Each pole of a 600 A switch closes with two parallel blades, one on either side of a 6 mm hinge post and a 6 mm fixed contact; 3,600 blades are needed a year. From the hinge axis, 9.9 mm bushes pass through the blade at the hinge and 60 mm up, with a 250 N spring on each, the contact lies 80 to 130 mm up (its front end slants back toward the bottom, so the middle of the area that the blade bears on is about 115 up), and a 25 mm square insulating bar, centred 28 mm in front and 38 up, swings the blade 26° toward the door. Rubber stops meet its edges 16 mm behind the centre line at 59 up when closed, and 16 mm in front at 120 up when open, and the pair runs through steel notches 20 mm wide whose straight sides end at 133 mm; the switch makes a few thousand operations, with the metal near 105 °C at 480 A.

One blade carries 300 A, so I make it of ETP copper 32 x 5 mm: 300 / 160 = 1.9 A/mm². It is laser cut, tumbled, silvered and greased.

The bar needs a hole 25.5 mm square, which would take most of a 32 mm strip. I put it in an ear in front of the current path instead, with 31 mm of copper behind it. Above 85 mm the blade is a plain strip again, where its front edge meets one rubber stop; the other meets the straight rear edge.

A round end of 42 mm gives the hinge a broad face on the post. Both bush holes are 10.2 mm, so the blade can shift sideways and the springs press it on the copper: 250 × 60 / 115 = 130 N at the contact.

The tip ends at 128 mm, inside the straight part of the notches, with 2 mm on each side.

The part in build123d (millimetres):

```python
"""Blade."""

from build123d import *

BLADE_T = 5
BLADE_W = 32
BLADE_L = 128
CROSSBAR = 25
CROSSBAR_AT = (-28, 38)
CLAMP_Z = 60
BUSH_HOLE = 10.2
CUT = Mode.SUBTRACT


def outline(points, radius=0):
    with BuildSketch() as shape:
        Polygon(*points, align=None)
        if radius:
            fillet(shape.vertices(), radius)
    return shape.sketch


def holes(points, d):
    with Locations(*points):
        Circle(d / 2, mode=CUT)


half, (y, z), ear = BLADE_W / 2, CROSSBAR_AT, CROSSBAR / 2 + 8
with BuildPart() as blade:
    with BuildSketch(Plane.YZ):
        add(outline([(half, 0), (half, BLADE_L), (-half, BLADE_L), (-half, 85), (y - ear, z + ear), (y - ear, z - ear), (-12, 0)], 4))
        Circle(21)
        holes([(0, 0), (0, CLAMP_Z)], BUSH_HOLE)
        with Locations(CROSSBAR_AT):
            Rectangle(CROSSBAR + 0.5, CROSSBAR + 0.5, mode=CUT)
    extrude(amount=BLADE_T)

result = blade.part
```
